Each rear wheel of a cat toy car needs its own axle; that makes 400,000 a year. Distances run outward from the car's middle.

- Inner bearing: 2.1 mm bore, its land about 4.5 to 6.1. The bore is closed at 4.35, which stops the axle inward.
- A neighbouring gear turns between 10.6 and 12.2, and its tips come within 1.3 mm of this axis.
- Drive gear: acetal, 12.6 to 16.05, bore 3.0 mm, with a 4.1 mm counterbore 0.5 deep in its inner face. A cover stops it at 16.2.
- Outer bearing: 3.1 mm bore, its land about 18.9 to 20.5.
- Wheel hub: four snap fingers reach in to 2.5 mm diameter, between 21.2 and 22.4. From 27.4 to 32.1 it has a D-shaped bore, 3.05 mm round and 2.58 over the flat.

A pounce puts up to 50 N on the tyre at 24.3, and so 16 N on the inner bearing. A pinned wheel gives 100 mN m. Owners pull the wheel off with about 50 N, and the axle must stay in the car. Wet floors are likely.

The neighbouring gear sets the first step: its tips pass 1.3 mm from the axis, so a 3 mm shaft would foul them. The inner end is therefore a 2 mm stub, with 0.3 mm to spare.

Stainless 304 wire of 3 mm stands the wet. At this volume it is cold headed: the stub is extruded and the shoulder upset, with little waste.

The shoulder, 4 mm across and 0.5 thick, sits in the gear's counterbore. When the wheel is pulled, it pushes the gear against the cover and the shaft stays in. A rolled knurl, 3.08 mm over its crests, turns the gear.

Outside the bearing, a groove of 2.5 mm diameter takes the hub's fingers. A pounce stresses the stub most, at the shoulder: 16 x 7.3 / 0.785 = 149 MPa, low for cold-worked 304. The flat, 2.5 mm over, starts at 27.3 and drives the hub. The shaft ends at 32, after 27.5 mm, with a chamfer.

The part in CadQuery (millimetres):

```python
"""Half shaft. A shoulder and a knurl for the output gear; a groove and a flat for the wheel."""

import cadquery as cq

GAP = 0.1  # the flat starts so far inward of the hub's D-shaped bore
WHEEL_Y = 21
FINGER_L = 6.4
OUTPUT_Z = 12.6
END_PLAY = 0.15
OUTPUT_FACE = 3.3
OUTPUT_L = OUTPUT_FACE + END_PLAY
SHAFT_D, STUB_D, SHAFT_FROM, SHAFT_L, SHAFT_FLAT, SHAFT_LEAD = 3, 2, 4.5, 27.5, 2.5, 0.3  # a 3 mm D-shaft; its stub passes the second gear
SHOULDER_D, SHOULDER_L, KNURL_RISE = 4, 0.5, 0.08  # the shoulder takes the pull on a wheel
CATCH = (21.2, 22.4)
CATCH_D = 2.5
FLAT_Y = WHEEL_Y + FINGER_L


def shaft_profile():
    """Radius and length from the inner end, as headed; the knurl is drawn at its crests."""
    radius, stub, gear = SHAFT_D / 2, STUB_D / 2, OUTPUT_Z - SHAFT_FROM
    crest = radius + KNURL_RISE / 2
    return [(0, 0), (stub - SHAFT_LEAD / 2, 0), (stub, SHAFT_LEAD / 2), (stub, gear), (SHOULDER_D / 2, gear), (SHOULDER_D / 2, gear + SHOULDER_L),
            (crest, gear + SHOULDER_L), (crest, gear + OUTPUT_L - SHAFT_LEAD), (radius, gear + OUTPUT_L),
            (radius, SHAFT_L - 2 * SHAFT_LEAD), (radius - SHAFT_LEAD, SHAFT_L), (0, SHAFT_L)]


catch = (
    cq.Workplane("XY", origin=(0, 0, CATCH[0] - SHAFT_FROM))
    .circle(SHAFT_D)
    .circle(CATCH_D / 2)
    .extrude(CATCH[1] - CATCH[0])
)
flat = (
    cq.Workplane("XY", origin=(SHAFT_FLAT, 0, FLAT_Y - GAP - SHAFT_FROM))
    .box(SHAFT_D, SHAFT_D, SHAFT_L, centered=(True, True, False))
)
shaft = (
    cq.Workplane("XZ")
    .polyline(shaft_profile())
    .close()
    .revolve(360, (0, 0, 0), (0, 1, 0))
    .cut(catch)
    .cut(flat)
)

result = shaft
```
